On top of the truck's body sits an operator's console, sloping 35° toward the front. Please design its shell. Datum: the top edge of the slope on the centre line, s down the slope, y across, height square to it.

The body below is 800 mm wide and about 200 mm long down the slope, with 70 mm corner radii at the front. Its front is vertical, flat for 100 mm either side of the centre line, then falls back 3°, which leaves about 184 mm of slope at the sides. Two steel frames support the shell at y ±210, their edges 19 mm above the body's rim, with M5 threads at s 50 and 140. A vertical post, 120 mm square and centred, has its front face 52 mm ahead of the datum, measured level. The shell carries seven operators for 22.3 mm holes, three of them jog buttons beside a touch screen with a 58 × 76 mm cut-out and screws at 50 × 88 mm. Indoors, 5 to 40 °C. Only 200 a year, so tooling must stay cheap.

A shell 800 mm wide at 200 a year rules out an injection mould. Vacuum forming needs one raised tool, so the console is formed from ABS with a 3 mm wall, then routed and drilled.

Forming sets the shape. Sides and rear have 5° draft, the upper edge a 9 mm radius, and nothing is undercut. The shell is 22 mm high, so its underside meets the frames at 19 mm. A pod 16 mm higher groups the screen and the three jog buttons; the other four operators sit on the opposite side of the post.

A notch 124 mm wide clears the post by 2 mm each side. The fixing holes are 6.6 mm for M5 screws, because ABS moves: 420 mm between the frames grows about 0.8 mm over 20 K, and a tight hole would crack.

The model, in CadQuery:

```python
"""Console."""

import math
import cadquery as cq

SIDES = (-1, 1)  # right, left
HALF_WIDTH = 400
FRONT_X = 326
FRONT_FLAT = 100  # half width of the flat middle of the front
FRONT_SWEEP = 3  # degrees that the front falls back on either side
FRONT_BLEND = 600
CORNER_R = 70
SHOULDER_X = 160
SLOPE = 35
PANEL_HOLE = 22.3  # IEC 60947-5-1 operators
CONSOLE_HEIGHT, CONSOLE_WALL, CONSOLE_EDGE_R, CONSOLE_DRAFT = 22, 3, 9, 5
CONSOLE_SCREW_S = (50, 140)
POD, POD_SIZE, POD_RISE = (84, -291), (134, 126), 16
SCREEN, SCREEN_CUTOUT, SCREEN_SCREWS = (68, -291), (58, 76), (50, 88)
JOG_BUTTONS = [(124, -291 + 33 * k) for k in (-1, 0, 1)]
ALARM_BUTTON, START_BUTTON, RESET_BUTTON, KEY_SWITCH = (55, 130), (120, 130), (120, 280), (55, 280)
POST_X = 152
POST_SIZE = 120
PLATE = 10
LINK_Y, LUG_GAP = 190, 30  # with PLATE, these place the two frames at y = -210 and 210
UPRIGHT_Y = LINK_Y + (LUG_GAP + PLATE) / 2
CLEARANCE = {3: 3.4, 4: 4.5, 5: 5.5, 6: 6.6, 8: 9, 10: 11, 12: 13.5}


def tan(degrees):
    return math.tan(math.radians(degrees))


def corners_of(size, centre=(0, 0)):
    return [(centre[0] + a * size[0] / 2, centre[1] + b * size[1] / 2) for a in SIDES for b in SIDES]


def front_x(y):
    """The body's front face at y."""
    return FRONT_X - max(abs(y) - FRONT_FLAT, 0) * tan(FRONT_SWEEP)


def outline(*corners):
    """A closed outline through corners (u, v, radius)."""
    shape = cq.Sketch().polygon([c[:2] for c in (*corners, corners[0])])
    for u, v, radius in corners:
        shape = shape.reset().vertices(cq.selectors.NearestToPointSelector((u, v, 0))).fillet(radius)
    return shape.reset()


def rectangle(size, radius, centre, z=0):
    """A rounded rectangle about a centre, at height z."""
    shape = cq.Sketch().rect(*size).vertices().fillet(radius).reset()
    return shape.moved(cq.Location((*centre, z)))


def console_section(height, wall):
    """The console's outline at a height over its rim: its front stands upright, the rest has draft."""
    cos, draft = math.cos(math.radians(SLOPE)), wall + height * tan(CONSOLE_DRAFT)
    down = lambda y: (front_x(y) - SHOULDER_X - wall) / cos - height * tan(SLOPE)
    half = HALF_WIDTH - draft
    right = [(draft, -half, 14 - wall), (down(half), -half, CORNER_R + 7 - wall), (down(0), -FRONT_FLAT, FRONT_BLEND - wall)]
    return outline(*right, *[(s, -y, r) for s, y, r in reversed(right)])


def pod_section(z, wall):
    """The outline of the screen's pod at height z."""
    shrink = wall + (z - CONSOLE_HEIGHT) * tan(2 * CONSOLE_DRAFT)
    return rectangle((POD_SIZE[0] - 2 * shrink, POD_SIZE[1] - 2 * shrink), 26 - shrink, POD, z)


def console_body(wall=0):
    """The console as a solid, or with a wall the room under it."""
    top, pod_top = CONSOLE_HEIGHT - wall, CONSOLE_HEIGHT + POD_RISE - wall
    body = (
        cq.Workplane("XY")
        .placeSketch(console_section(0, wall), console_section(top, wall).moved(cq.Location((0, 0, top))))
        .loft(ruled=True)
        .faces(">Z")
        .edges()
        .fillet(CONSOLE_EDGE_R - wall)
    )
    # pod of the screen
    pod = (
        cq.Workplane("XY")
        .placeSketch(pod_section(top, wall), pod_section(pod_top, wall))
        .loft(ruled=True)
        .faces(">Z")
        .edges()
        .fillet(6 - wall)
    )
    return body.union(pod)


def console_notch():
    """How far down the slope the console is cut away for the post."""
    return round((POST_X + POST_SIZE / 2 + 2 - SHOULDER_X) / math.cos(math.radians(SLOPE)) - (CONSOLE_HEIGHT - CONSOLE_WALL) * tan(SLOPE)) + 2


pod_top = CONSOLE_HEIGHT + POD_RISE
notch = console_notch()
openings = (
    cq.Workplane("XY")
    .placeSketch(
        rectangle((notch + 20, POST_SIZE + 4), 6, ((notch - 20) / 2, 0)),
        rectangle(SCREEN_CUTOUT, 5, SCREEN),
    )
    .extrude(pod_top)
)
console = (
    console_body()
    .cut(console_body(CONSOLE_WALL))
    .cut(openings)
    .pushPoints([*JOG_BUTTONS, ALARM_BUTTON, START_BUTTON, RESET_BUTTON, KEY_SWITCH])
    .circle(PANEL_HOLE / 2)
    .cutBlind(pod_top)
    .pushPoints(corners_of(SCREEN_SCREWS, SCREEN))
    .circle(CLEARANCE[4] / 2)
    .cutBlind(pod_top)
    .pushPoints([(s, side * UPRIGHT_Y) for s in CONSOLE_SCREW_S for side in SIDES])
    .circle(CLEARANCE[6] / 2)
    .cutBlind(pod_top)
)

result = console
```
